- Carries one or two stabilised sensors under a drone, hung on six rubber dampers.
- Datum: midway between the two sensor sockets, x rearward, z 0 at the face where the sockets' flanges rest.
- Sockets at y ±76: a 32 mm threaded nose goes down through the plate. Screws M2.5 at x ±21.5 beside each.
- A ball plunger of 5 mm, 20.3 mm inward of each socket's axis, clicks into the ring below.
- That ring comes up to z -4, out to 21.3 mm radius.
- Damper eyes: (-57, ±77, -14.5), (48, ±108, -9.5), (72, ±80, -6.5). Going up, the dampers lean 30 degrees forward, outward and rearward. Their necks are 7 mm, for 3 mm of plate.
- Load: 0.93 kg a socket; with one sensor, 20.6 N at full thrust.
- Rain; as light as possible. 20,000 a year.

The eyes lie below the sockets' plane and lean three ways. A flat blank would need bends on four sides, and a milled plate would waste most of its block. A casting gives the hipped shape and the openings in one shot, and only the holes are machined.

The plate is 3 mm thick, save at the outer edges of the sockets' pads. The damper necks ask for that, and its flat part stays 1 mm clear of the ring. Its edges slope at 30 degrees, so that each eye stands square to its damper. But the side slopes begin at y ±93.7 on the underside, within the sockets' pads: left to run, they would hang the pads' outer edges to z -4.2, 0.2 mm into the ring. So the underside is flat at z -3 out to 22 mm from each socket's axis, which keeps the 1 mm and leaves 2.2 mm of plate at the pad's edge.

Bars of 5.6 mm join 40 mm pads round the sockets to the eyes, and two cross bars tie left to right. If one side's dampers carry a lone sensor, the rear eye takes about half, 10.5 N. Where its bar leaves the socket screw's pad, it then sees 10.5 x 46 / 8.4 mm³ = 58 MPa, which A380 bears.

The sockets' holes are cast at 32.8 mm. Straight holes would grip the die, so these have 2 degrees of draft, and widen to 33 mm at the underside. Eyes are drilled along their own axes, the screw holes tapped, and the plungers' holes reamed for a press fit.

The model, in build123d:

```python
"""Socket plate, in the drone's coordinates: the brief's datum lies at (-128, 0, 207.5)."""

import math
from collections import namedtuple
from build123d import *

DRAFT = 1
FORGE_DRAFT = 1.1
PITCH = {2: 0.4, 2.5: 0.45, 3: 0.5, 4: 0.7}
PLUNGER_D = 5
DAMPERS = [((-185, 77, 193), (-1, 0)), ((-80, 108, 198), (0, 1)), ((-56, 80, 201), (1, 0))]  # lower eye, and the way it leans
DAMPER_LEAN = 30
DAMPER_NECK = 7
TRUSS = 3
TRUSS_BAR = 5.6
PLATE_Z, SOCKET_X, SOCKET_Y = 206, -128, 76
SOCKET_THREAD = 32
SOCKET_NOSE = 12
SOCKET_EARS = 21.5
RING_THREAD = (8, 0.25)
RING_CLICK = 20.3
RING_ROOM = 44  # across the flat underside over each ring


def tan(angle):
    return math.tan(math.radians(angle))


def sin(angle):
    return math.sin(math.radians(angle))


def cos(angle):
    return math.cos(math.radians(angle))


def facing(origin, z, x=None):
    return Plane(origin, x_dir=x, z_dir=z).location


def each(places, *inner):
    return [place * at for place in places for at in inner]


def level(points, z, turn=Location()):
    return [Pos(x, y, z) * turn for x, y in points]


FLIP = Rot(180, 0, 0)
SIDES = (-1, 1)
LOW_EYES = [facing((x, side * y, z), (dx * sin(DAMPER_LEAN), side * dy * sin(DAMPER_LEAN), cos(DAMPER_LEAN))) for side in (1, -1) for (x, y, z), (dx, dy) in DAMPERS]
SOCKETS = [Pos(SOCKET_X, side * SOCKET_Y, PLATE_Z + TRUSS / 2 - SOCKET_NOSE) for side in SIDES]
RING_DETENTS = [at * Pos(0, -side * RING_CLICK, RING_THREAD[0] + 0.2) * FLIP for at, side in zip(SOCKETS, SIDES)]


def Boss(d, height, draft=DRAFT, mode=Mode.ADD):
    """A round boss that narrows by its draft; a negative height hangs down."""
    plane = Plane((0, 0, 0), x_dir=(1, 0, 0), z_dir=(0, 0, height))
    tip = d / 2 - abs(height) * tan(draft)
    return BasePartObject(Solid.make_cone(d / 2, tip, abs(height), plane) if draft else Solid.make_cylinder(d / 2, abs(height), plane), mode=mode)


def Bore(d, height):
    return Boss(d, height, 0, Mode.SUBTRACT)


def Rib(length, width, height, r=0, draft=DRAFT, mode=Mode.ADD):
    """A block that narrows by its draft; a negative height hangs down."""
    face = outline(corners(-length / 2, length / 2, -width / 2, width / 2), r)
    solid = Solid.extrude(face, (0, 0, abs(height)))
    if draft:
        solid = solid.draft(solid.faces().sort_by(Axis.Z)[1:-1], Plane.XY, draft)
    return BasePartObject(solid if height > 0 else solid.rotate(Axis.X, 180), mode=mode)


def Turned(*profile, mode=Mode.ADD):
    """A profile of (radius, z) revolved about z."""
    return BasePartObject(Solid.revolve(Face(Wire.make_polygon([(r, 0, z) for r, z in profile])), 360, Axis.Z), mode=mode)


def Lofted(*faces, mode=Mode.ADD):
    return BasePartObject(Solid.make_loft([face.outer_wire() for face in faces], ruled=True), mode=mode)


def corners(x0, x1, y0, y1):
    return [(x0, y0), (x1, y0), (x1, y1), (x0, y1)]


def outline(points, r=0, z=0):
    face = Face(Wire.make_polygon([(x, y, z) for x, y in points]))
    return face.fillet_2d(r, face.vertices()) if r else face


Drilled = namedtuple("Drilled", "place d depth kind", defaults=["plain"])
COUNTERSINK, TAP_RUN_OUT = 6.8, 3  # ISO 10642 M3; pitches drilled past a blind thread
PLUNGER_SEAT = PLUNGER_D - 0.02


def drill(holes):
    for hole in holes:
        with Locations(hole.place):
            Bore(hole.d, -hole.depth)
            if hole.kind == "sink":
                Boss(COUNTERSINK, -COUNTERSINK / 2 + 1, 45, Mode.SUBTRACT)
            if hole.kind == "point":
                Turned((0, -hole.depth), (hole.d / 2, -hole.depth), (0, -hole.depth - hole.d / 2 / tan(59)), mode=Mode.SUBTRACT)
            if hole.kind == "blind":
                core, floor = (hole.d - PITCH[hole.d]) / 2, -hole.depth - TAP_RUN_OUT * PITCH[hole.d]
                Turned((0, 0), (core, 0), (core, floor), (0, floor - core / tan(59)), mode=Mode.SUBTRACT)


def hipped(flat, eyes, lift):
    """All that lies under a flat top whose front, sides and back slope through the dampers' eyes."""
    front, side, back = ((eye * Pos(0, 0, lift)).position for eye in eyes[:3])
    top, low = flat + lift, flat - 150

    def run(eye, z):
        return (eye.Z - z) / tan(DAMPER_LEAN)

    with BuildPart() as roof:
        Lofted(*[outline(corners(front.X - run(front, z), back.X + run(back, z), -side.Y - run(side, z), side.Y + run(side, z)), 0, z) for z in (low, top)])
    return roof.part


def truss(flat, eyes, bars, pads):
    """Bars and round pads of the right half, mirrored, and cut to a bent plate."""
    top, depth = flat + TRUSS, eyes[0].position.Z - flat - 12
    joints = {end: 8 for bar in bars for end in bar if end[1]} | {tuple(eye.position)[:2]: 16 for eye in eyes[:3]} | pads
    with BuildPart() as plate:
        for (x, y), d in joints.items():
            with Locations((x, y, top)):
                Boss(d, depth, 2)
        for a, b in bars:
            a, b = Vector(*a, top), Vector(*b, top) if b[1] else Vector(a[0], -a[1], top)
            with Locations(facing((a + b) / 2, (0, 0, 1), b - a)):
                Rib((b - a).length, TRUSS_BAR, depth, 0, FORGE_DRAFT)
        split(bisect_by=Plane.XZ, keep=Keep.BOTTOM)
        add(hipped(flat, eyes, TRUSS / 2), mode=Mode.INTERSECT)
        add(hipped(flat, eyes, -TRUSS / 2), mode=Mode.SUBTRACT)
        mirror(about=Plane.XZ)
    return plate.part


SOCKET_SCREWS, PLATE_BARS = [(-SOCKET_EARS, 0), (SOCKET_EARS, 0)], [(SOCKET_X - 18, 34), (SOCKET_X + 20, 34)]
PLATE_HOLES = [*(Drilled(eye * Pos(0, 0, TRUSS / 2), DAMPER_NECK, TRUSS + 1) for eye in LOW_EYES),
               *(Drilled(at, 2.5, TRUSS + 1, "tap") for at in each(SOCKETS, *level(SOCKET_SCREWS, SOCKET_NOSE))),
               *(Drilled(at, PLUNGER_SEAT, TRUSS + 2, "ream") for at in RING_DETENTS)]


def plate_casting():
    front, side, back = (tuple(eye.position)[:2] for eye in LOW_EYES[:3])
    seat, (fore, aft) = (SOCKET_X, SOCKET_Y), PLATE_BARS
    bars = [(seat, front), (seat, side), (seat, back), (seat, fore), (seat, aft), (fore, (0, 0)), (aft, (0, 0)), (fore, aft), (fore, front)]
    with BuildPart() as plate:
        add(truss(PLATE_Z, LOW_EYES, bars, {seat: 40, (SOCKET_X, SOCKET_Y - RING_CLICK): 9} | {(SOCKET_X + x, SOCKET_Y): 11 for x, _ in SOCKET_SCREWS}))
        with Locations(*each(SOCKETS, Pos(0, 0, SOCKET_NOSE))):
            Boss(SOCKET_THREAD + 0.8, -TRUSS, -2, Mode.SUBTRACT)
            with Locations((0, 0, -TRUSS)):
                Bore(RING_ROOM, -TRUSS)  # the side slopes would hang into the ring
    return plate.part


with BuildPart() as plate:
    add(plate_casting())
    drill(PLATE_HOLES)

result = plate.part
```
